Inside a mains plug, three copper cores each end on a metal post. One common terminal is wanted for all three.

- Core: 1.5 mm² stranded copper, 13 A continuous. It runs past the post, square to the line from post to core, and may arrive from either side.
- Post: a flat shoulder at least 2.8 mm across, with a 2.1 mm tail. The tail is spread over the terminal into a head 3.6 across and leaves 0.8 mm between shoulder and head.
- The plastic round the post lies 0.2 below its shoulder.
- Headroom above the shoulder is 3.8 mm at the tightest post.
- No soldering.
- The core is attached first, on the loose terminal; the post is closed afterwards with a tool from above.
- Dry indoor air.
- 300,000 a year.

Copper strip 0.8 mm thick fills the space under the post's head. A progressive die cuts and curls it, and 3 µm of tin keeps the joint faces clean.

The plate is 6.4 mm wide, so the full section toward the core is 5.1 mm²: 13 / 5.1 = 2.5 A/mm². Its 2.2 mm hole drops over the tail with 0.1 to spare.

The crimp barrel lies across the plate's end, 6.4 mm long and open at both ends, so a core can enter from either side and one part serves all three posts. Its 1.8 mm bore takes the stranded core before the crimp closes it. It stands 3.4 mm high, under the 3.8 available. Its near side is 2.5 mm from the post's axis, which leaves 0.7 beside the riveted head. The far corners are rounded to 2 mm.

The part in FreeCAD (millimetres):

```python
"""Wire lug."""

import math

import FreeCAD as App
import Part
from FreeCAD import Vector

BARREL_R, BARREL_CURL = 0.9, 290  # crimp barrel for 1.5 mm2; drawn as it leaves the die, before the crimp closes it
RIVET_HOLE = 2.2
LUG_T = 0.8
LUG_W = 6.4
LUG_REACH = 4.2
LUG_CORNER = 2


def barrel(thickness):
    """Section of a crimp barrel that curls up from the underside of a strip at the origin."""
    outer_r = BARREL_R + thickness

    def at(radius, curl):
        angle = math.radians(curl - 90)
        return Vector(radius * math.cos(angle), 0, outer_r + radius * math.sin(angle))

    edges = [
        Part.Arc(at(outer_r, 0), at(outer_r, BARREL_CURL / 2), at(outer_r, BARREL_CURL)).toShape(),
        Part.LineSegment(at(outer_r, BARREL_CURL), at(BARREL_R, BARREL_CURL)).toShape(),
        Part.Arc(at(BARREL_R, BARREL_CURL), at(BARREL_R, BARREL_CURL / 2), at(BARREL_R, 0)).toShape(),
        Part.LineSegment(at(BARREL_R, 0), at(outer_r, 0)).toShape(),
    ]
    return Part.Face(Part.Wire(edges))


def make_wire_lug():
    """A flag terminal: the rivet hole at the origin, the barrel across it toward +x."""
    plate = Part.makeBox(LUG_W / 2 + LUG_REACH, LUG_W, LUG_T, Vector(-LUG_W / 2, -LUG_W / 2, 0))
    corners = [
        e for e in plate.Edges
        if abs(e.tangentAt(e.FirstParameter).z) > 0.9 and e.CenterOfMass.x < 0
    ]
    plate = plate.makeFillet(LUG_CORNER, corners)
    plate = plate.cut(Part.makeCylinder(RIVET_HOLE / 2, LUG_T + 2, Vector(0, 0, -1)))

    section = barrel(LUG_T).translated(Vector(LUG_REACH, -LUG_W / 2, 0))
    crimp = section.extrude(Vector(0, LUG_W, 0))
    return plate.fuse(crimp).removeSplitter()


result = make_wire_lug()
Part.show(result)
```
